- Lets a scanner's bracket be taken off a robot's tool flange and put back in the same place.
- Flange: a 20 H7 recess, 6 mm deep, in the middle of its face (the datum), with a 6 mm hole going on behind.
- Bracket: 2 mm sheet with a reamed 10 mm hole. It must lie flat on the flange's face.
- Four M5 screws clamp the bracket and carry the load. A separate pin sets its angle.
- Fitted and removed by hand, many times.
- Dry workshop; 800 a year.

Recess and bracket hole differ in size, so the part is a stepped ring with both diameters turned in one clamping. That keeps them concentric. Each is 0.03 mm under its hole, which slides by hand and still places the bracket closely.

The large step ends 0.1 mm below the flange's face. If it stood proud, the bracket would rest on the bush and rock. The 10 mm nose goes through the 2 mm sheet and ends in a further 0.5 mm of chamfer, which guides the bracket on.

The nose has an undercut at its foot, 0.5 mm wide and 0.3 mm deep, so that the bracket lies flat. In a plain corner a turning tool leaves a radius: one of 0.4 mm would hold the edge of the bracket's hole almost 0.2 mm off the flange's face. Above the undercut, 1.6 mm of the nose's full diameter is left in the sheet to centre it.

The bush needs no fixing of its own: the bracket's hole is smaller than the large step, so the clamped sheet keeps it in. With the bracket off, nothing holds it: it can drop out of a flange that looks down, or come away on the bracket. It is then taken out by hand, kept with the bracket and put back first. Where the flange looks down, it goes in together with the bracket: nose down in the bracket's hole, with the large step lying on the sheet.

C45 resists the wear of repeated fitting better than aluminium would, and blackening slows rust at almost no thickness. A 6 mm bore continues the hole behind the recess.

The part in build123d (millimetres):

```python
"""Centring bush."""

import math
from collections import namedtuple
from build123d import *

STAND = (Align.CENTER, Align.CENTER, Align.MIN)


def pitch_radius(teeth):
    return teeth * BELT_PITCH / (2 * math.pi)


Flat = namedtuple("Flat", "name up at width height radius rise turn", defaults=(0,))  # all is cleared to "rise" above this face
Bore = namedtuple("Bore", "name up at d depth fit rise", defaults=(False, 0))  # fit: H7, with a lead-in
Ring = namedtuple("Ring", "name up at inner outer rise")  # a face round a spigot, and the spigot's wall to "rise"
Back = namedtuple("Back", "name up at d way rise")  # round faces that look away from the cutter: a disc goes in at "way" and then sideways
Holes = namedtuple("Holes", "name up at d depth kind", defaults=("drill",))  # drill, tap, ream, or sink (for ISO 10642 of size d)
PITCH = {2: 0.4, 3: 0.5, 4: 0.7, 5: 0.8, 6: 1.0, 8: 1.25, 10: 1.5, 12: 1.0}  # M12 is the fine thread of fittings
CLEAR = {2: 2.2, 3: 3.4, 4: 4.5, 5: 5.5, 6: 6.6, 8: 9.0, 10: 11.0}
SINK = 2.24
DRILL_POINT = 140
TAP_RUNOUT = 2.5
LEAD_IN = 0.5
PILOT_PLAY = 0.03
BELT_PITCH, PITCH_LINE, GROOVE_R, TOOTH_R = 5, 0.57, 1.6, 0.5  # HTD 5M: the groove is as deep as both radii together
INPUT_SKIRT = 0.5
INPUT_TOP = 10.5
FLANGE_RECESS = (20, 6)
SHEET_T = 2
BUSH_D = 10


def facing(up, origin=(0, 0, 0)):
    """The plane at origin that looks along up; its x follows the piece's x, or y where it looks along x."""
    z = Vector(up)
    x = Vector(0, 1, 0) if abs(z.X) > 0.99 else Vector(1, 0, 0)
    return Plane(origin=origin, x_dir=x - z * x.dot(z), z_dir=z)


def seats(up, points):
    return [facing(up, p).location for p in points]


def seat(up, *point):
    return facing(up, point).location


def turned(profile):
    """A solid of revolution about z from (radius, z) corners."""
    with BuildPart() as body:
        with BuildSketch(Plane.XZ):
            Polygon(*profile, align=None)
        revolve(axis=Axis.Z)
    return body.part


def tube(bore, d, length):
    return turned([(bore / 2, 0), (d / 2, 0), (d / 2, length), (bore / 2, length)])


def boss(up, points, d, height, mode=Mode.ADD):
    """Cylinders that rise from the points along up, in the part being built."""
    with Locations(*seats(up, points)):
        Cylinder(d / 2, height, align=STAND, mode=mode)


def pad(up, point, width, height, radius, rise, mode=Mode.ADD, turn=0):
    """A block with round corners that rises from the point along up, in the part being built."""
    with BuildSketch(facing(up, point)) as sketch:
        if radius == 0:
            Rectangle(width, height)
        elif 2 * radius == width == height:
            Circle(radius)
        else:
            RectangleRounded(width, height, radius, turn)
    extrude(sketch.sketch, rise, dir=up, mode=mode)


def drilled(hole):
    """Diameter and full depth of the drill that starts a hole."""
    if hole.kind == "tap":
        return round(hole.d - PITCH[hole.d] + 0.001, 1), hole.depth + TAP_RUNOUT * PITCH[hole.d]
    if hole.kind == "ream":
        return round(hole.d - 0.2, 1), hole.depth + 1
    return (CLEAR[hole.d] if hole.kind == "sink" else hole.d), hole.depth


def cutter(cut):
    """The room that one bore or hole takes, with its mouth at the origin."""
    r = cut.d / 2
    if isinstance(cut, Bore):
        mouth = [(r + LEAD_IN + 0.5, 0.5), (r, -LEAD_IN)] if cut.fit else [(r, cut.rise + 0.5)]
        return turned([(0, mouth[0][1]), *mouth, (r, -cut.depth), (0, -cut.depth)])
    d, depth = drilled(cut)
    mouth = {"drill": [(r, 0.5)], "sink": [(SINK * r + 0.5, 0.5), (d / 2, d / 2 - SINK * r)]}.get(cut.kind, [(r, 0.5), (r, -cut.depth), (d / 2, -cut.depth)])
    return turned([(0, 0.5), *mouth, (d / 2, -depth), (0, -depth - d / 2 / math.tan(math.radians(DRILL_POINT / 2)))])


def machine(cuts):
    """Takes faces, bores and holes out of the part being built."""
    tools = {Bore: [], Holes: []}
    for cut in cuts:
        if isinstance(cut, Flat):
            pad(cut.up, cut.at, cut.width, cut.height, cut.radius, cut.rise + 0.5, Mode.SUBTRACT, cut.turn)
        elif isinstance(cut, Back):
            boss(-Vector(cut.up), cut.at, cut.d, cut.rise + 0.5, Mode.SUBTRACT)
        elif isinstance(cut, Ring):
            add(seat(cut.up, *cut.at) * tube(cut.inner, cut.outer, cut.rise + 0.5), mode=Mode.SUBTRACT)
        else:
            tool = cutter(cut)
            tools[type(cut)] += [place * tool for place in seats(cut.up, cut.at)]
    for group in filter(None, tools.values()):
        add(group, mode=Mode.SUBTRACT)


Round = namedtuple("Round", "outer inner cuts")


def round_blank(piece):
    return turned(piece.outer + piece.inner[::-1])


def tip_radius(teeth):
    return round(pitch_radius(teeth) - PITCH_LINE, 2)


def groove_centres(teeth):
    """Centres of the groove on +x and of the rounded tooth corners on its -y and +y sides."""
    root = Vector(tip_radius(teeth) - TOOTH_R, 0)
    apart = math.degrees(2 * math.asin((GROOVE_R + TOOTH_R) / 2 / root.X))
    return root, root.rotate(Axis.Z, -apart), root.rotate(Axis.Z, apart)


def toothed(teeth):
    """A pulley's outline, with a tooth on +x: round grooves whose flanks flare into rounded tips."""
    (root, *shoulders), tip, step = groove_centres(teeth), tip_radius(teeth), 360 / teeth
    tops, flanks = [c.normalized() * tip for c in shoulders], [root + (c - root).normalized() * GROOVE_R for c in shoulders]
    edges = [Edge.make_three_point_arc(a, c + (a + b - c * 2).normalized() * TOOTH_R, b) for a, b, c in zip(tops, flanks, shoulders)]
    edges += [Edge.make_three_point_arc(flanks[0], root - (GROOVE_R, 0), flanks[1]),
              Edge.make_three_point_arc(tops[1], Vector(tip, 0).rotate(Axis.Z, step / 2), tops[0].rotate(Axis.Z, step))]
    return Face(Wire([edge.rotate(Axis.Z, (k + 0.5) * step) for k in range(teeth) for edge in edges]))


def centring_bush():
    """Sits in the flange's recess and centres the scanner's bracket."""
    r, nose, end = (FLANGE_RECESS[0] - PILOT_PLAY) / 2, (BUSH_D - PILOT_PLAY) / 2, -FLANGE_RECESS[1]
    foot = nose - 0.3  # undercut, so that no tool radius lifts the bracket
    return Round([(r - LEAD_IN, end), (r, end + LEAD_IN), (r, -0.1), (foot, -0.1), (foot, 0.4), (nose, 0.4), (nose, SHEET_T), (nose - LEAD_IN, SHEET_T + LEAD_IN)], [(3, end), (3, SHEET_T + LEAD_IN)], [])


piece = centring_bush()
teeth = 0

with BuildPart() as body:
    add(round_blank(piece))
    if teeth:
        with BuildSketch(Plane.XY.offset(INPUT_SKIRT)):
            Circle(tip_radius(teeth) + 1)
            add(toothed(teeth), mode=Mode.SUBTRACT)
        extrude(amount=INPUT_TOP, mode=Mode.SUBTRACT)
    machine(piece.cuts)

result = body.part
```
